As a leg exerciser bends the knee, this link turns the foot rest about the ankle. It joins two parallel pivots 166 mm apart, each with a plain bush of 10 mm outside diameter, and carries up to 250 N in push or pull. The two ends do not lie in one plane: the upper one sits 20.8 mm further in toward the machine's middle than the lower. Behind the lower end stands a bracket whose corner can reach 45 mm from the lower pivot, so the link must stay in its outer plane at least that far. It is wiped with disinfectant, and 200 are made a year.

A flat strip with a joggle does this in one piece; a milled link would start from a block more than 25 mm thick. I use 5 mm S355, 16 mm wide, laser-cut and bent twice on the brake.

The first bend begins about 71 mm from the lower pivot, well clear of the bracket's corner. Both bends are 26° at an inner radius of 5 mm, equal to the thickness, and together they give the 20.8 mm step.

The step is also what loads the strip. 250 N × 20.8 mm = 5.2 N m, and if one end takes it all, the section of 16 × 5 mm sees 5,200 / 67 = 78 MPa. Direct stress adds only 3 MPa. The eye is the weaker place: beside the bush only 2 × 4 mm of the width is left, so bending reaches 5,200 / 33.3 = 156 MPa there, and direct stress 250 / 40 = 6 MPa. Together that is 162 MPa, less than half of the 355 MPa at which the steel yields.

The eyes are Ø18, which leaves 4 mm round each bush. The laser cuts their holes to 8 mm, not to the 10 mm drawn, and after bending they are bored and reamed to 10 mm in a jig, so that bending errors do not reach the pivot distance. Powder coat protects the steel.

The part in FreeCAD (millimetres):

```python
"""Ankle link."""

import math
import FreeCAD as App
import Part
from FreeCAD import Vector

SIDE_Y = 65
BUSH_OD = 10
BUSH_FLANGE_T = 1
END_PLAY = 0.2
ARM_PLAY = 0.4
ARM_Y = SIDE_Y + ARM_PLAY + BUSH_FLANGE_T
LINK_L, LINK_W, LINK_T, LINK_EYE, LINK_LOW, LINK_ANGLE = 166, 16, 5, 18, 73, 26
TILT_T = 20
SLEEVE_FLANGE_T = 1
LINK_Y = SIDE_Y + TILT_T + SLEEVE_FLANGE_T + END_PLAY + BUSH_FLANGE_T + LINK_T  # its outer face at the lower pin
LINK_JOGGLE = LINK_Y - LINK_T - ARM_Y
Y = Vector(0, 1, 0)
Z = Vector(0, 0, 1)


def sin(degrees):
    return math.sin(math.radians(degrees))


def cos(degrees):
    return math.cos(math.radians(degrees))


def tan(degrees):
    return math.tan(math.radians(degrees))


def around(centre, radius, angle):
    """A point on a bend in the XZ plane; the angle runs from straight down towards +x."""
    return centre + Vector(radius * sin(angle), 0, -radius * cos(angle))


def line(a, b):
    return Part.LineSegment(a, b).toShape()


def bend(centre, radius, start, end):
    return Part.Arc(*[around(centre, radius, angle) for angle in (start, (start + end) / 2, end)]).toShape()


def joggled_plate():
    """From the lower pin along x; the joggle takes it inward, +z. Wider and longer than the link."""
    setback = 1.5 * LINK_T * tan(LINK_ANGLE / 2)
    slope = LINK_JOGGLE / sin(LINK_ANGLE)
    inner, outer = LINK_T, 2 * LINK_T
    low = Vector(LINK_LOW - setback, 0, outer)
    high = Vector(LINK_LOW + slope * cos(LINK_ANGLE) + setback, 0, LINK_JOGGLE - inner)
    x0, x1 = -LINK_EYE, LINK_L + LINK_EYE
    top = LINK_JOGGLE + LINK_T
    turned = 180 + LINK_ANGLE
    profile = Part.Wire([
        line(Vector(x0, 0, 0), around(low, outer, 0)),
        bend(low, outer, 0, LINK_ANGLE),
        line(around(low, outer, LINK_ANGLE), around(high, inner, turned)),
        bend(high, inner, turned, 180),
        line(around(high, inner, 180), Vector(x1, 0, LINK_JOGGLE)),
        line(Vector(x1, 0, LINK_JOGGLE), Vector(x1, 0, top)),
        line(Vector(x1, 0, top), around(high, outer, 180)),
        bend(high, outer, 180, turned),
        line(around(high, outer, turned), around(low, inner, LINK_ANGLE)),
        bend(low, inner, LINK_ANGLE, 0),
        line(around(low, inner, 0), Vector(x0, 0, LINK_T)),
        line(Vector(x0, 0, LINK_T), Vector(x0, 0, 0)),
    ])
    plate = Part.Face(profile).extrude(Y * (2 * LINK_EYE))
    return plate.translated(Y * -LINK_EYE)


def link_outline():
    """The link seen along z, with an eye at each end, as a tall block."""
    r, w = LINK_EYE / 2, LINK_W / 2
    neck = math.sqrt(r**2 - w**2)  # where the eye meets the straight sides
    a, b = Vector(neck, -w, 0), Vector(LINK_L - neck, -w, 0)
    c, d = Vector(LINK_L - neck, w, 0), Vector(neck, w, 0)
    outline = Part.Wire([
        line(a, b),
        Part.Arc(b, Vector(LINK_L + r, 0, 0), c).toShape(),
        line(c, d),
        Part.Arc(d, Vector(-r, 0, 0), a).toShape(),
    ])
    height = LINK_JOGGLE + 3 * LINK_T
    block = Part.Face(outline).extrude(Z * height)
    for x in (0, LINK_L):
        block = block.cut(Part.makeCylinder(BUSH_OD / 2, height + 2, Vector(x, 0, -1)))
    return block.translated(Z * -LINK_T)


link = joggled_plate().common(link_outline()).removeSplitter()

result = link
Part.show(result)
```
